- Joins a robot's upright sensor face to the servo that turns it through 180 degrees.
- Datum: the turning axis; x across, forward is -y.
- Servo horn below: flat arms along x, with holes for M1.6 x 8 screws at x ±11. An M2 x 8 screw on the axis clamps this plate and the horn to the servo.
- Face plate above: 3 mm thick, its back at y -3.8. A tongue 12 mm wide reaches 4.4 mm down from its lower edge. Two M2 x 10 screws rise into it at x ±14.3, y -5.3, with 7 mm of them above this plate.
- Loads: 0.16 N m about the axis; a 20 N rearward push, 18 mm above.
- Keep within 30 mm of the axis; a circuit board stands beyond.
- 3,000 a year, indoors.

Three millimetres is set by the screws: an M2 x 10 must show 7 mm above the plate. That suits standard acrylic sheet, and a laser cuts the outline and holes at once, without a tool.

The plate is 44 mm wide and runs from 8.5 mm ahead of the axis to 7 mm behind it. Its corners turn within 24 mm, clear of the board.

A notch 12.4 mm wide, open to the front, takes the face's tongue. Its back edge lies 0.1 mm behind the face, so a rearward push soon bears on the plate and not on the two screws alone. Between the notch and the centre hole 2.6 mm of material remains.

The centre screw's head sits on this plate and clamps it to the horn's hub. The outer screws then carry only torque: 0.16 N m over 22 mm is 7 N each. All five holes are 2.2 mm, which leaves the M1.6 screws some room to find the horn's holes.

CAD program (CadQuery, mm):

```python
"""Foot plate."""

import cadquery as cq

M2_HOLE = 2.2
ACRYLIC_T = 3
HORN_SCREWS = 22
FOOT_W, FOOT_FRONT, FOOT_REAR = 44, -8.5, 7
FACE_BACK = -3.8
FACE_R = 1.5
CHIN_W = 12
CHIN_PLAY = 0.4
T_SLOTS = 28.6


FACE_MID = FACE_BACK - ACRYLIC_T / 2


def make_foot_plate():
    front = cq.Workplane("XY", origin=(0, FOOT_FRONT, 0))
    chin = front.box(
        CHIN_W + CHIN_PLAY,
        FACE_BACK + CHIN_PLAY / 4 - FOOT_FRONT,
        ACRYLIC_T,
        centered=(True, False, False),
    )
    # The servo's centre screw clamps the plate on the horn's hub, so the horn's arms carry only torque
    holes = [(0, 0)]
    holes += [(side * x / 2, y) for x, y in ((T_SLOTS, FACE_MID), (HORN_SCREWS, 0)) for side in (1, -1)]
    return (
        front.box(FOOT_W, FOOT_REAR - FOOT_FRONT, ACRYLIC_T, centered=(True, False, False))
        .edges("|Z")
        .fillet(FACE_R)
        .cut(chin)
        .faces(">Z")
        .workplane(origin=(0, 0, 0))
        .pushPoints(holes)
        .hole(M2_HOLE)
    )


result = make_foot_plate()
```
